This corner piece ties a flat window frame into the rod cage of a drone; 80 a year. Datum: crossing of the rod axes, y to the rear, z up, mm. Three solid carbon rods of 2.5 run through (30.7, 157.8, 96), (124.3, 103.8, −25) and (104, 7.3, −155), their ends 5.4 to 5.9 from the datum. They enter sideways, from outside the cage. The frame is 3 thick and faces (0, −0.876, 0.482). M2.5 screws come through it from the front, meeting its rear face at (−10.5, 12.5, 12.4) and (1.3, −4.9, −19.3). Its edge has a notch, 18 wide at the floor, 3.7 inboard of the datum, and 34 wide at the mouth, 3.3 outboard, along (0.951, 0.149, 0.271). A blow of 570 N may land on this corner from the front, about 370 N a rod and 560 N inward on the frame. Hosed.

Tilted sockets on one side and a flat seat on the other make this a printed part, in PA12.

I put the seat behind the frame: a 5 mm thick saddle with an ear at each screw. A blow on the frame presses it onto the saddle; one on the node itself reaches the frame through the screws. They run in metal inserts in 3.5 mm holes through the ears. A wedge-shaped keel fills the frame's notch with about 0.3 mm of play and backs up the screws, which fit closer, against the inward push. Whatever would run into the frame is cut away with the same play.

The three fingers reach 19 mm from the centre. Each holds about 13 mm of rod in a 2.8 mm bore: 370 N on 102 mm² of glue is 3.6 MPa. A 2.2 mm slot on the outer side lets the rod snap in. Two webs of 2.4 mm join the fingers that lie close together.

The model, in build123d:

```python
"""Frame node upper left."""

import itertools
import math
from build123d import *

EQUATOR_Z = 258
RINGS = {  # radius, height over the equator, azimuth of the first node, nodes
    "apex": (0, 300, 0, 1), "crown": (211, 251, 30, 6), "upper six": (304, 155, 0, 6), "upper five": (319, 130, 30, 6),
    "equator": (362, 0, 15, 12), "lower five": (319, -130, 0, 6), "lower six": (304, -155, 30, 6), "base": (211, -251, 0, 6)}
OPENING = [("crown", 270), ("upper six", 240), ("equator", 255), ("equator", 285), ("upper six", 300)]  # corners of the front frame
ROD_LENGTHS = {"Short rod": 152, "Long rod": 176, "Crown rod": 200, "Apex rod": 206}
SOCKET_D, SOCKET_SLOT, ROD_END_PLAY = 2.8, 2.2, 0.1  # a rod snaps into its socket through a slot, which its epoxy then fills
HUB_R, FINGER_ROOT_D, FINGER_TIP_D = 3.9, 6.2, 4.8
WEB_T, WEB_REACH, WEB_FLANK = 2.4, 0.8, 1.9  # a web blends into its fingers at this share of their length, so far from their axes
FINGER_SIX = 19
FRAME_T = 3
STRUT_W = 13
FRAME_FILLET = 4
FRONT_FLAT, FRONT_CORNER, FRONT_SUNK = 148, 163, 2.5  # centre to strut and to cut corner; face behind the nodes
FRONT_NOTCH = (156, 9, 17)  # centre to its floor, half width at floor and mouth
FRONT_SCREW = (155, 19)
TIP_PAD_D = 28
PRINT_PLAY = 0.3
BOTTOM = (Align.CENTER, Align.CENTER, Align.MIN)
CUT = Mode.SUBTRACT


def aim(at, way):
    """A place whose z axis points along way."""
    return Location(Plane(Vector(at), z_dir=Vector(way)))


def peg(at, way, d, length, mode=Mode.ADD):
    with Locations(aim(at, way)):
        Cylinder(d / 2, length, align=BOTTOM, mode=mode)


def bore(at, way, d, depth):
    peg(at, way, d, depth, CUT)


def polar(r, angle, z=0):
    return Vector(r * math.cos(math.radians(angle)), r * math.sin(math.radians(angle)), z)


def outline(points, plane=Plane.XY, radius=0):
    with BuildSketch(plane) as sketch:
        Polygon(*points, align=None)
        if radius:
            fillet(sketch.vertices(), radius)
    return sketch.sketch


NODES = {(ring, first + k * 360 // count): polar(r, first + k * 360 // count, EQUATOR_Z + z)
         for ring, (r, z, first, count) in RINGS.items() for k in range(count)}
CAGE_CENTRE = Vector(0, 0, EQUATOR_Z)
RODS = [(a, b) for a, b in itertools.combinations(NODES, 2) if (NODES[a] - NODES[b]).length < 220
        and not (a in OPENING and b in OPENING) and not a[0] == b[0] == "base"]
FRONT_CENTRE = sum((NODES[n] for n in OPENING), Vector()) / len(OPENING)
FRONT_UP = (NODES[OPENING[0]] - FRONT_CENTRE).normalized()
FRONT = Location(Plane(FRONT_CENTRE, x_dir=FRONT_UP, z_dir=Vector(1, 0, 0).cross(FRONT_UP))) * Pos(0, 0, -FRONT_SUNK - FRAME_T)
FRONT_CORNERS = [FRONT * Rot(0, 0, 72 * k) for k in range(5)]


def rod_length(a, b):
    return max(length for length in ROD_LENGTHS.values() if length < (NODES[a] - NODES[b]).length - 2 * HUB_R)


def rod_plane(a, b):
    """z runs along the rod from node a to node b, x points out of the cage."""
    way, out = (NODES[b] - NODES[a]).normalized(), NODES[a] - CAGE_CENTRE
    return Plane((0, 0, 0), x_dir=out - way * out.dot(way), z_dir=way)


def neighbours(node):
    """The nodes that its rods lead to, in turn round the node. ("upper five", 270) comes along too, though it would stand in the window and has no rod: the frame's cut takes its finger off again."""
    face = Plane(NODES[node], z_dir=NODES[node] - CAGE_CENTRE)
    turn = lambda other: math.atan2(face.to_local_coords(NODES[other]).Y, face.to_local_coords(NODES[other]).X)
    return sorted((b if a == node else a for a, b in RODS if node in (a, b)), key=turn)


def web_outline(a, b, reach):
    angle = a.get_angle(b)
    half = math.radians(angle / 2)
    centre = polar(reach / math.cos(half), angle / 2)
    with BuildSketch(Plane((0, 0, 0), x_dir=a, z_dir=a.cross(b))) as web:
        Polygon((0, 0), (reach, 0), centre, polar(reach, angle), align=None)
        with Locations(centre):
            Circle(reach * math.tan(half) - WEB_FLANK, mode=CUT)
    return web.sketch


def star(node, finger):
    """Hub, one finger a rod, and webs between neighbouring fingers."""
    ways = [rod_plane(node, other).z_dir for other in neighbours(node)]
    Sphere(HUB_R, rotation=(17, 23, 0))
    for way in ways:
        with Locations(aim(way * 2, way)):
            Cone(FINGER_ROOT_D / 2, FINGER_TIP_D / 2, finger - 2, align=BOTTOM)
    for a, b in zip(ways, ways[1:] + ways[:1]):
        if a.get_angle(b) < 80:
            extrude(web_outline(a, b, finger * WEB_REACH), WEB_T / 2, both=True)


def socket_section(plane):
    """A bore with two lips, and a lead-in beyond them."""
    lip, r = SOCKET_SLOT / 2, SOCKET_D / 2
    half = [(0, lip), (r + 0.2, lip), (r + 1.2, r), (TIP_PAD_D / 2, r)]
    with BuildSketch(plane) as section:
        Circle(r)
        Polygon(*half, *[(x, -y) for x, y in reversed(half)], align=None)
    return section.sketch


def sockets(node, finger):
    """Each socket's floor is a stop for its rod's end."""
    for other in neighbours(node):
        plane = rod_plane(node, other)
        floor = ((NODES[other] - NODES[node]).length - rod_length(node, other)) / 2 - ROD_END_PLAY
        extrude(socket_section(plane.offset(floor)), finger, dir=plane.z_dir, mode=CUT)


def cut_corner(flat, corner, sides):
    """Half the length of a regular frame's cut corner."""
    half = math.pi / sides
    return (flat - corner * math.cos(half)) / math.sin(half)


def frame_outline(flat, corner, sides, notch=None):
    half = cut_corner(flat, corner, sides)
    dip = [(corner, -notch[2]), (notch[0], -notch[1]), (notch[0], notch[1]), (corner, notch[2])] if notch else []
    points = [Vector(p).rotate(Axis.Z, 360 * k / sides) for k in range(sides) for p in [(corner, -half), *dip, (corner, half)]]
    return outline(points, radius=FRAME_FILLET)


def front_frame_outlines():
    return frame_outline(FRONT_FLAT, FRONT_CORNER, 5, FRONT_NOTCH), frame_outline(FRONT_FLAT - STRUT_W, FRONT_CORNER - STRUT_W - 1, 5)


k = 4

node = OPENING[k]
seat = Plane(Pos(-NODES[node]) * FRONT_CORNERS[k])
r, ear = FRONT_SCREW
floor, foot, mouth = FRONT_NOTCH
keel = [(floor + 0.4, -foot), (FRONT_CORNER - 0.5, -mouth + 1.5), (FRONT_CORNER + 1, -foot), (FRONT_CORNER + 1, foot),
        (FRONT_CORNER - 0.5, mouth - 1.5), (floor + 0.4, foot)]
saddle = [(r - 3.5, -ear - 3.5), (r + 6, -ear - 3.5), (r + 9, -foot), (r + 9, foot), (r + 6, ear + 3.5), (r - 3.5, ear + 3.5),
          (r - 3.5, ear - 5), (floor, foot - 2), (floor, 2 - foot), (r - 3.5, 5 - ear)]
with BuildPart() as part:
    star(node, FINGER_SIX)
    extrude(outline(keel, seat), FRAME_T + 2, dir=seat.z_dir)
    extrude(outline(saddle, seat, 1.5), 5, dir=-seat.z_dir)
    extrude(seat * offset(front_frame_outlines()[0], PRINT_PLAY, mode=Mode.PRIVATE), 12, dir=seat.z_dir, mode=CUT)
    for side in (1, -1):
        bore(seat.from_local_coords((r, side * ear, 0)), -seat.z_dir, 3.5, 8)
    sockets(node, FINGER_SIX)

result = part.part
```
